Two pins on a turning hub unlock the door of a 200 mm wafer pod. Please design the pin; we need 200 a year.

Heights count from the hub's top face. The hub's stainless flange is 4 mm thick, with a reamed 4 mm through hole for each pin, 16 mm from the hub's axis.

- Above: the pin reaches 6 mm up into a latch hole made for a 4 mm pin. The hole may arrive 1 mm off centre.
- Below: a curved slot in the aluminium port door, 4.2 mm wide, runs from 4.5 to 6.3 mm down. Its ends must stop the pin, and so the hub, after 86 degrees.

The motor can stall at 2 N m; assume that one pin takes it all. The pins work in clean air and are wiped with dilute alcohol. The pod's hole size and spacing are assumed, and must be checked against the standard before release.

One plain pin can do both jobs, driving the pod's latch above the hub and stopping the hub below it. Its length is 6 mm above, 4 mm in the flange and 2 mm of tail, 12 mm in all. The tail reaches 1.5 mm into the slot and stays 0.3 mm off its floor.

I turn it from 303 stainless, which machines easily and needs no coating that could flake. The shank is ground to 4.02 mm and pressed into the 4 mm hole, so no screw or thread can work loose. A 0.4 mm chamfer on the tail starts it in the hole.

The top 2 mm taper to 2 mm diameter. That tip still enters a latch hole lying 1 mm off centre, which a standard dowel's short chamfer would miss.

A stall puts 2 N m / 0.016 m = 125 N on one pin. Acting at the top of the full shank, 4 mm above the flange, it gives 125 x 4 / (π x 4.02³ / 32) = 78 MPa, well below the steel's yield.

CAD program (CadQuery, mm):

```python
"""Latch pin, tip up. z = 0 is the end of its tail, 6 mm below the hub's top face."""

import cadquery as cq

LATCH_PIN_D = 4
LATCH_PIN_L = 12
PIN_PRESS = 0.02  # the pins are ground to s6, in reamed holes

d = LATCH_PIN_D
length = LATCH_PIN_L

r, lead = (d + PIN_PRESS) / 2, d / 10
pin = (
    cq.Workplane("XZ")
    .polyline([(0, 0), (r - lead, 0), (r, lead), (r, length - d / 2), (d / 4, length), (0, length)])
    .close()
    .revolve(360, (0, 0, 0), (0, 1, 0))
)

result = pin
```
